This is the lower half of a toy's drive gearbox, and it also carries the steering turret below. From the turret's axis and the floor, it sits on a round well 52 mm inside with its rim at z 28, and on three bosses for 2.6 mm screws at (±24, 24) and (0, −33.5). The turret's acetal journal, 6 mm across, passes up through it; the turret's roof is at z 22.6 and a collar at z 30.4. Two 2 mm gear pins stand at y 10.95 and 20.95, with gear seats at z 33 and 36.3. The motor lies along y at z 44.25, from y 35.95 to 60.95, 15.1 mm over its flats, with end bosses of 6.15 and 10 mm. A lid closes at z 44.25 with screws at (±17, 32), and a circuit board is screwed on at (±12.2, −17), underside z 45.44. A palm sends 77 N to the turret; 100,000 a year.

One moulding holds the turret, the gear pins and the motor, so their distances cannot drift in assembly. I use PA6, which wears well against the acetal journal and needs no inserted bearing.

A sleeve hangs from the 1.6 mm deck to z 22.6 and rests on the turret's roof. Its greased end carries the palm's load: 77 N on about 37 mm² is 2 MPa. Its bore is 6.2 mm at the top, and it ends 0.2 mm below the collar, so the turret turns freely. A ring under the deck centres the base in the well.

The walls rise to the motor's axis, so motor and gears drop in from above. Half-round seats take the motor's end bosses and two ribs bear its flat. Pin posts have blind 2.05 mm bores, so the pins cannot fall through. Tall bosses carry lid and board, and two slotted forks hold passing wires.

The part in build123d (millimetres):

```python
"""Gearbox base."""

import math
from build123d import *

ADD = Mode.ADD
CUT = Mode.SUBTRACT
CENTRE = [(0, 0)]
UPWARD = (Align.CENTER, Align.CENTER, Align.MIN)
THIN = 1.6
RIB = 1.2
DRAFT, BORE_DRAFT = 1, 0.6  # upright walls lean so that they leave the mould
LEAD_IN = 0.3
BOSS_D = 5.5
PILOT_D = 2.15
CLEAR_D = 2.9
EAR_D, SPIGOT, SPIGOT_D = 8.4, 1, 5.8  # each boss enters a socket in the piece that it carries
PILOT_DEPTH = 8.5
SHAFT_D = 2
BUTTON_Y = 18
TURRET_Y = 35
WELL_R = 26
WELL_Z = 28
HOOD_Z = 22.6
JOURNAL_D = 6
SLEEVE_Z = (HOOD_Z, 30.2)
MODULE = 0.5
PINION_N = 10
MIDDLE_N = 30
MIDDLE_PINION_N = 12
OUTPUT_N = 32
CROWN_DISC = 1.2
CROWN_MOUNT = 3.25
MIDDLE_Y = MODULE * (OUTPUT_N + MIDDLE_PINION_N) / 2 - 0.05  # the tooth forces part this pair by their play
CROWN_Y = MIDDLE_Y + MODULE * (MIDDLE_N + PINION_N) / 2
MIDDLE_Z = 33
CROWN_GEAR_Z = 36.3
CROWN_PINION_L = 3.5
GEAR_PIN_Z = 29.2
MOTOR_FLATS = 15.1
MOTOR_L = 25
MOTOR_NOSE_D = 6.15
MOTOR_TAIL_D = 10
MOTOR_Y = CROWN_Y + 15
SPLIT_Z = CROWN_GEAR_Z + CROWN_PINION_L + CROWN_DISC + CROWN_MOUNT
BOX_W, BOX_Y, LID_Z = 24, (-11.5, MOTOR_Y + MOTOR_L + 1.75), 49.2
BOX_EARS, LID_SCREWS = [(-24, 24), (24, 24), (0, -33.5)], [(-17, 32), (17, 32)]
WIRE_FORKS, FORK_Z = [(-20, 0), (20, 0)], 40
BOARD_T, SCREW_HEAD_H = 1.6, 2.16
BOARD_Y = 4.5
BOARD_TOP_Z = LID_Z - SCREW_HEAD_H  # the button lands on the board's two screws and on the gearbox's lid at once
BOARD_SCREWS = [(side * 12.2, BUTTON_Y - BOARD_Y) for side in (-1, 1)]
WIRE_D = 1.2


def lean(height, draft=DRAFT):
    return abs(height) * math.tan(math.radians(draft))


def placed(frame, x, y, z=0):
    return tuple((frame * Pos(x, y, z)).position)


def plan(frame, points):
    return [placed(frame, x, y)[:2] for x, y in points]


TURRET = Pos(0, TURRET_Y)
BOARD = Pos(0, BOARD_Y, BOARD_TOP_Z - BOARD_T)


def post(d, root, tip, places=CENTRE, draft=DRAFT, mode=ADD):
    """Round posts or bores, d across at the tip and wider toward the root."""
    radii = (d / 2 + lean(tip - root, draft), d / 2)
    with Locations(*[(x, y, min(root, tip)) for x, y in places]):
        if draft:
            Cone(*(radii if tip > root else radii[::-1]), abs(tip - root), align=UPWARD, mode=mode)
        else:
            Cylinder(d / 2, abs(tip - root), align=UPWARD, mode=mode)


def bore(d, mouth, end, places=CENTRE, chamfer=LEAD_IN, draft=0):
    """Cored holes, d across at the end, with a lead-in at the mouth."""
    post(d, mouth, end, places, draft, CUT)
    post(d + 2 * lean(abs(end - mouth) - chamfer, draft), mouth, mouth + math.copysign(chamfer, end - mouth), places, 45, CUT)


def prism(outline, root, tip, draft=DRAFT, mode=ADD):
    """An outline at the root, drawn to the tip and narrower there."""
    faces = [Pos(0, 0, root) * f for f in outline.faces()]
    extrude([f if (f.normal_at().Z > 0) == (tip > root) else -f for f in faces], abs(tip - root), taper=draft, mode=mode)


def oblong(w, l, at=(0, 0), r=0, frame=Pos()):
    with BuildSketch() as sketch:
        with Locations(frame * Pos(*at)):
            RectangleRounded(w, l, r) if r else Rectangle(w, l)
    return sketch.sketch


def pilots(mouth, end, places=CENTRE):
    bore(PILOT_D - 2 * lean(end - mouth, BORE_DRAFT), mouth, end, places, draft=BORE_DRAFT)


def bosses(root, tip, places, depth=PILOT_DEPTH):
    post(BOSS_D, root, tip, places)
    pilots(tip, tip - math.copysign(depth, tip - root), places)


def rib(a, b, root, tip, mode=ADD):
    run = Vector(b) - Vector(a)
    frame = Pos(*a) * Rot(0, 0, math.degrees(math.atan2(run.Y, run.X)))
    prism(oblong(run.length, RIB, (run.length / 2, 0), frame=frame), root, tip, mode=mode)


def sockets(seat, way, places):
    """Where a boss that comes along way (1 up, -1 down) seats: its socket and the screw's hole."""
    post(SPIGOT_D, seat - way * SPIGOT, seat, places, 12, CUT)
    post(CLEAR_D, seat, seat + way * THIN, places, 0, CUT)


def cross_hole(d, at, length, axis, mode=CUT):
    with Locations(at):
        Cylinder(d / 2, length, rotation=(0, 90, 0) if axis == "X" else (90, 0, 0), mode=mode)


def box_outline(y0, y1, inset=0.0):
    return oblong(BOX_W - 2 * inset, y1 - y0 - 2 * inset, (0, (y0 + y1) / 2), 2 - inset)


def motor_seats():
    cross_hole(MOTOR_NOSE_D + 0.1, (0, MOTOR_Y - 1, SPLIT_Z), 4, "Y")
    cross_hole(MOTOR_TAIL_D + 0.1, (0, MOTOR_Y + MOTOR_L + 1, SPLIT_Z), 4, "Y")


def ears(places, low, high):
    """Lugs that reach from their screws 10 inward, toward the origin."""
    for x, y in places:
        prism(oblong(10, EAR_D - 1, (math.hypot(x, y) - 5, 0), frame=Rot(0, 0, math.degrees(math.atan2(y, x)))), low, high, 0)
    post(EAR_D, low, high, places, 0)


deck, grown = WELL_Z + THIN, lean(SPLIT_Z - WELL_Z)
with BuildPart() as base:
    with BuildSketch(Plane.XY.offset(WELL_Z)):
        Circle(WELL_R + THIN)
        with Locations((0, 26)):
            RectangleRounded(48, 22, 4)
    extrude(amount=THIN)
    ears(BOX_EARS, WELL_Z, deck)
    post(EAR_D, WELL_Z - SPIGOT, WELL_Z, BOX_EARS, 0)
    post(2 * WELL_R - 0.4, WELL_Z, WELL_Z - 1.5, draft=5)  # centres it in the well
    post(2 * WELL_R - 3, WELL_Z - 1.5, WELL_Z, draft=5, mode=CUT)
    sockets(WELL_Z, 1, BOX_EARS)
    prism(box_outline(*BOX_Y, -grown), WELL_Z, SPLIT_Z)
    prism(box_outline(BOX_Y[0], MOTOR_Y, THIN), SPLIT_Z, deck, mode=CUT)
    prism(box_outline(MOTOR_Y - THIN - 0.15, BOX_Y[1], THIN), SPLIT_Z, deck, mode=CUT)
    for y in (MOTOR_Y + 5, MOTOR_Y + MOTOR_L - 5):
        prism(oblong(BOX_W - 2, RIB, (0, y)), deck, SPLIT_Z - MOTOR_FLATS / 2)
    motor_seats()
    for x, y in LID_SCREWS:
        rib((x, y), (math.copysign(BOX_W / 2 - 1, x), y), deck, SPLIT_Z - 2)
    bosses(deck, SPLIT_Z, LID_SCREWS, SPLIT_Z - deck)
    bosses(deck, BOARD_TOP_Z - BOARD_T, plan(TURRET.inverse() * BOARD, BOARD_SCREWS), BOARD_TOP_Z - BOARD_T - deck)
    for at in WIRE_FORKS:
        prism(oblong(6, THIN, at), deck, FORK_Z)
        prism(oblong(WIRE_D + 0.2, 3, at), FORK_Z, FORK_Z - 3.5, 2, CUT)
    # Sleeve for the turret's journal, and seats of the gears' pins
    post(JOURNAL_D + 3.8, WELL_Z, SLEEVE_Z[0])
    post(JOURNAL_D + 3.6, deck, SLEEVE_Z[1])
    bore(JOURNAL_D + 0.2, *SLEEVE_Z, draft=BORE_DRAFT)
    for y, top in ((MIDDLE_Y, MIDDLE_Z), (CROWN_Y, CROWN_GEAR_Z)):
        post(4.4, deck, top, [(0, y)])
        bore(SHAFT_D + 0.05, top, GEAR_PIN_Z, [(0, y)], 0.2)

result = base.part
```
